- Holds the idler wheel of a small toothed belt and sets the belt's tension.
- Stands on a 5 mm deck, over a slot 10 x 5 mm that runs along the belt. An M4 x 12 screw with a 0.8 mm washer comes up through the slot.
- Idler: bore 5.03 mm, 9 mm high, with its own bearing; the belt's middle is 37 mm above the deck and 4.5 mm above the idler's lower face. An M3 screw and washer keep it on, and it must stay free to turn.
- Both belt runs together pull with up to 25 N.
- A carriage passes 9 mm from the post's axis.
- The fitter must be able to pull the belt tight and hold the post with one hand while driving the screw.
- Indoor air at 40 °C; 1,000 a year.

Everything about this post is round, so it is turned from brass bar, which cuts and taps cleanly. The 12 mm body stays inside the 9 mm room and gives a broad foot. The belt tips it with 25 x 37 = 925 N mm, and where the foot's edge lies over the slot it is supported only 5.45 mm from the axis. So the M4 screw must clamp with at least 925 / 5.45 = 170 N, which it does easily.

The shoulder is 32.5 mm up, which puts the idler's middle at 37 mm. The journal is 4.98 mm thick and 9.2 mm long, 0.2 mm longer than the idler, so the washer seats on the post and leaves the wheel free at the top. Underneath, the top 0.5 mm of the body is turned down to a 6 mm collar, so that only the bearing's inner ring rests on the post and the wheel turns 0.5 mm clear of the body. A flat 12 mm shoulder would reach 3 mm further out all round, past the inner ring, and the turning wheel would rub on it. The collar's top is the shoulder at 32.5 mm. At its root the journal sees 25 x 4.5 = 113 N mm, about 9 MPa.

A 3.2 mm cross hole, 22.5 mm up, takes a bar. With it the fitter pulls the belt tight and keeps the post from turning.

The model, in build123d:

```python
"""Idler post."""

from math import radians, tan
from build123d import *

UP = (0, 0, 1)
DOWN = (0, 0, -1)
LEFT = (-1, 0, 0)
ADD = Mode.ADD
CUT = Mode.SUBTRACT
PITCH = {3: 0.5, 4: 0.7, 5: 0.8}
deck_z = 66
rod_z = 103


def seats(points, way, frame=Location()):
    """Places whose -z points along way."""
    return [frame * Plane(p, z_dir=-Vector(way)).location for p in points]


def pegs(points, way, d, length, angle=0, mode=ADD):
    with Locations(*seats(points, way)):
        ends = dict(align=(Align.CENTER, Align.CENTER, Align.MAX), mode=mode)
        Cone(d / 2 - length * tan(radians(angle)), d / 2, length, **ends) if angle else Cylinder(d / 2, length, **ends)


def holes(points, way, d, depth, angle=0):
    pegs(points, way, d, depth, angle, CUT)


def tapped(points, way, m, depth):
    """A blind thread, with the tap drill three pitches deeper."""
    holes(points, way, m, depth)
    holes(points, way, m - PITCH[m], depth + 3 * PITCH[m])


idler_post_d, idler_seat, idler_journal = 12, rod_z - 4.5 - deck_z, (4.98, 9.2)
idler_threads, tommy_d = ((4, 9), (3, 7)), 3.2
collar_d, collar_h = 6, 0.5  # touches only the inner ring of the idler's bearing

with BuildPart() as part:
    pegs([(0, 0, 0)], UP, idler_post_d, idler_seat - collar_h)
    pegs([(0, 0, idler_seat - collar_h)], UP, collar_d, collar_h)
    pegs([(0, 0, idler_seat)], UP, *idler_journal)
    holes([(idler_post_d / 2, 0, idler_seat - 10)], LEFT, tommy_d, idler_post_d)  # a bar here pulls the belt tight and holds the post
    tapped([(0, 0, 0)], UP, *idler_threads[0])
    tapped([(0, 0, idler_seat + idler_journal[1])], DOWN, *idler_threads[1])

result = part.part
```
